Please draw the piece that goes between a carbon propeller and its four screw heads, so that the heads don't bite into the laminate.

The propeller's hub is flat on top, 32 mm across and 9 mm thick, with a 10 mm bore and four M3 holes on a 20 mm circle. The screws are M3 × 20 cap screws with 5.5 mm heads. Below the hub they pass 4.5 mm of motor bell and then thread into a steel flange 3.5 mm thick. They should use that whole thread, but not come out below it, where a fixed part is only 1.5 mm away.

Full thrust lifts the hub with 42 N, and the motor turns it with 1.5 N m. The propeller is removed for transport, outdoors. Yearly need: 160.

The screws settle the thickness: 20 − 9 − 4.5 − 3.5 leaves 3 mm. With that, each tip ends level with the flange's underside, in full thread and clear of the fixed part.

The disc is 28 mm across, inside the 32 mm hub. The heads reach out to a radius of 12.75 mm, and the flat top ends at 13.2 mm, where a 0.8 mm chamfer begins that is kind to fingers. The underside presses on about 500 mm² of laminate, far more than four small heads would. The four holes are 3.4 mm, and the centre has the hub's 10 mm bore.

It is turned from 6061-T6 bar, drilled and anodised.

CAD program (CadQuery, mm):

```python
"""Propeller washer."""

import cadquery as cq

CLEAR_M3 = 3.4
SPIGOT_D = 10
PROP_PCD = 20
WASHER_D = 28
WASHER_H = 3
WASHER_CHAMFER = 0.8

washer = (
    cq.Workplane("XY")
    .circle(WASHER_D / 2)
    .extrude(WASHER_H)
    .faces(">Z")
    .edges()
    .chamfer(WASHER_CHAMFER)
    .faces(">Z")
    .workplane(origin=(0, 0, WASHER_H))
    .hole(SPIGOT_D)
    .faces(">Z")
    .workplane(origin=(0, 0, WASHER_H))
    .polarArray(PROP_PCD / 2, 45, 360, 4)
    .hole(CLEAR_M3)
)

result = washer
```
